- Stores 0.25 mm enamelled wire, about 0.28 mm over the enamel, on a motor that holds it back with a constant 0.05 N m.
- Capacity: at least 110 m. Between full and empty, the wire's pull may change by no more than a quarter.
- Datum: the flat face of the motor's arbor. On it stand a spigot 9 mm across and 3 mm long, and four screw heads, 5.6 mm across and 2.4 mm high, on a 19 mm circle. The heads turn the drum.
- An M6 stud reaches 22 mm from the datum. It is unscrewed from the front to lift the drum away. Its nut has a flat 20 mm base and needs 10 mm of thread.
- Room: 87 mm across. An upright stands 20 mm from the datum, and the drum must slide off its spigot before it meets the upright.
- 20 a year, no moulds.

Pull follows torque over radius, so a large core with a shallow pack keeps it even. With a 56 mm core and a pack out to 66 mm, it goes from 1.5 to 1.8 N, a rise of 18%.

The channel is 12 mm wide. A 5 mm deep pack there is 60 mm² of wire, or about 765 turns of 192 mm, close to 150 m. The cheeks are 2 mm thick and stand 7 mm above the pack at 80 mm diameter.

The whole width is 16 mm, which leaves 4 mm before the upright, enough to leave the 3 mm spigot. The front is hollowed so that the nut seats 11 mm from the datum and gets 11 mm of stud.

In the back are a 9.3 mm seat and four 6 mm pockets, 3 mm deep, for the screw heads. It is printed in PETG with its back on the bed, and supports carry the front cheek.

CAD program (CadQuery, mm):

```python
"""Wire drum."""

import cadquery as cq

LEAD_IN = 0.4
BELL_PCD4 = 19
DRUM_D = 80
DRUM_W = 16
DRUM_CORE = 56
DRUM_CHEEK = 2
DRUM_WEB = 11
ARBOR_T = 5
ARBOR_D = 9
ARBOR_L = 8
STUD_D = 6

hole, seat, core, rim, inside = STUD_D / 2 + 0.3, ARBOR_D / 2 + 0.15, DRUM_CORE / 2, DRUM_D / 2, DRUM_W - DRUM_CHEEK
spigot = ARBOR_L - ARBOR_T
drum = (
    cq.Workplane("XZ")
    .polyline([(seat, 0), (rim, 0), (rim, DRUM_CHEEK), (core, DRUM_CHEEK), (core, inside), (rim, inside), (rim, DRUM_W),
               (core - 1, DRUM_W), (core - 10, DRUM_WEB), (hole, DRUM_WEB), (hole, spigot + 2), (seat, spigot)])
    .close()
    .revolve(360, (0, 0, 0), (0, 1, 0))
)

# the heads of the arbor's screws drive the drum
heads = cq.Workplane("XY").polarArray(BELL_PCD4 / 2, 45, 360, 4).circle(6 / 2).extrude(3)
drum = drum.cut(heads).faces("<Z").edges(cq.selectors.RadiusNthSelector(0)).chamfer(LEAD_IN)

result = drum
```
